This part lies on an inspection robot's chassis and carries electronics, a 7.5 kg camera tower and the body shell, under bumps of 3 g. Places are x/y in mm from its centre, y rearward: M5 screws pass from above to the chassis at ±90/±55 and ±90/±242, and from below to the shell at ±186/±303 and ±214/±284, a nose sheet at ±90/−318, and posts at ±29/−197±29 and ±53/199±32; M4 screws from above hold drivers at ±96/±73 and ±96/±227, computer ±69/−120 and −20, router ±49/−261, converters ±95/±44, fuses ±97/275, contactor 0/167 and 231, diode ±27/122, and walls 0 and ±90/−293.5 and 305.5. M3 screws hold a 40 mm fan at ±16/−197±16 and a board at ±50/19 and 85, cables pass 26 mm grommets at ±52/122, steering drives and wheel forks move through its plane beyond x ±125 as far as y ±265, and 40 are needed yearly.

Thirty M4 and eight M3 screws come from above, and nuts below would be out of reach once the deck is on. The plate itself must therefore hold threads. I choose 4.76 mm 6061-T6: it taps cleanly, and an M4 thread gets more than its own diameter of depth. It is laser-cut flat, then drilled and tapped in a jig, so it needs no tool of its own beyond that.

The outline follows the steering drives. Between them the plate is 232 mm wide, which leaves 9 mm to each drive. Beyond y ±268 it spreads into wings about 465 mm across, because the shell's screws lie out at x ±214. The wings' inner edges slant outward from 268 to 275, away from the drives.

M5 screws pass through 5.5 mm holes into threads or nuts beyond. A 36 mm opening under the fan lets its air in from below.

The model, in CadQuery:

```python
"""Deck. Carries the electronics, the posts and the shell"""

import math
import cadquery as cq

PLATE = 4.76
CLEAR = {2: 2.4, 3: 3.4, 4: 4.5, 5: 5.5, 6: 6.6, 8: 9}
DECK_X, DECK_WING_Y = 116, 268
DECK_WING_TIP = (244, 275)  # a wing's edge slants away from the steered fork
DECK_SCREWS = [(x, y) for x in (-90, 90) for y in (-242, -55, 55, 242)]
CONTROL_Y = 52
CONTROL_HOLES = [(x, y) for x in (-50, 50) for y in (-33, 33)]
GROMMETS, GROMMET_HOLE = [(-52, 122), (52, 122)], 26
FAN = 40
FAN_HOLES = 32
BAY_Y = (-302, 314)
BAY_SCREWS = [(x, 8.5) for x in (-90, 0, 90)]  # from an end wall's outer face
DRIVER_AT = (96, 150)
CORNER_AT, CORNER_BEARING = (177, 329), 55
BOSS_ALONG = (22, 56)
BOSS_IN = 16
LIDAR_Y = -197
LIDAR_POSTS = [(x, y) for x in (-29, 29) for y in (-29, 29)]
MAST_POSTS = [(x, y) for x in (-53, 53) for y in (-32, 32)]
MAST_Y = 199


def both_sides(corners):
    """Completes an outline that is symmetric about its second axis."""
    return [*corners, *[(-a, b) for a, b in reversed(corners)]]


def polar(r, degrees):
    return r * math.cos(math.radians(degrees)), r * math.sin(math.radians(degrees))


ux, uy = polar(1, CORNER_BEARING)
BOSS_SEATS = [(sx * (CORNER_AT[0] - BOSS_IN * ux + along * uy), sy * (CORNER_AT[1] - BOSS_IN * uy - along * ux))
              for sx in (1, -1) for sy in (-1, 1) for along in BOSS_ALONG]
CHIN_SCREWS = [(-90, -318), (90, -318)]
# each unit's screws, and the places where it stands
UNITS = {
    "Servo driver": ([(0, -77), (0, 77)], [(sx * DRIVER_AT[0], sy * DRIVER_AT[1]) for sx in (1, -1) for sy in (-1, 1)]),
    "Computer": ([(x, y) for x in (-69, 69) for y in (-50, 50)], [(0, -70)]),
    "Router": ([(-49, 0), (49, 0)], [(0, -261)]),
    "Converter 12 V": ([(0, -44), (0, 44)], [(95, 0)]),
    "Converter 24 V": ([(0, -44), (0, 44)], [(-95, 0)]),
    "Fuse block": ([(-97, 0), (97, 0)], [(0, 275)]),
    "Contactor": ([(0, -32), (0, 32)], [(0, 199)]),
    "Charge diode": ([(-27, 0), (27, 0)], [(0, 122)]),
}

UNIT_SCREWS = [(px + x, py + y) for screws, places in UNITS.values() for px, py in places for x, y in screws]
FAN_SCREWS = [(x, LIDAR_Y + y) for x in (-FAN_HOLES / 2, FAN_HOLES / 2) for y in (-FAN_HOLES / 2, FAN_HOLES / 2)]
POSTS = [(x, LIDAR_Y + y) for x, y in LIDAR_POSTS] + [(x, MAST_Y + y) for x, y in MAST_POSTS]
CONTROL_POSTS = [(x, CONTROL_Y + y) for x, y in CONTROL_HOLES]
WALL_SCREWS = [(x, BAY_Y[0] + y) for x, y in BAY_SCREWS] + [(-x, BAY_Y[1] - y) for x, y in BAY_SCREWS]

quarter = [(DECK_X, DECK_WING_Y), DECK_WING_TIP, (171, 326)]
deck = (
    cq.Workplane("XY")
    .polyline(both_sides([(x, -y) for x, y in reversed(quarter)] + quarter))
    .close()
    .extrude(PLATE)
    .edges("|Z")
    .fillet(6)
)
for spots, d in ((UNIT_SCREWS + WALL_SCREWS, 4), (FAN_SCREWS + CONTROL_POSTS, 3), (DECK_SCREWS + CHIN_SCREWS + POSTS + BOSS_SEATS, CLEAR[5]),
                 (GROMMETS, GROMMET_HOLE), ([(0, LIDAR_Y)], FAN - 4)):
    deck = deck.faces(">Z").workplane(origin=(0, 0, PLATE)).pushPoints(spots).hole(d)

result = deck
```
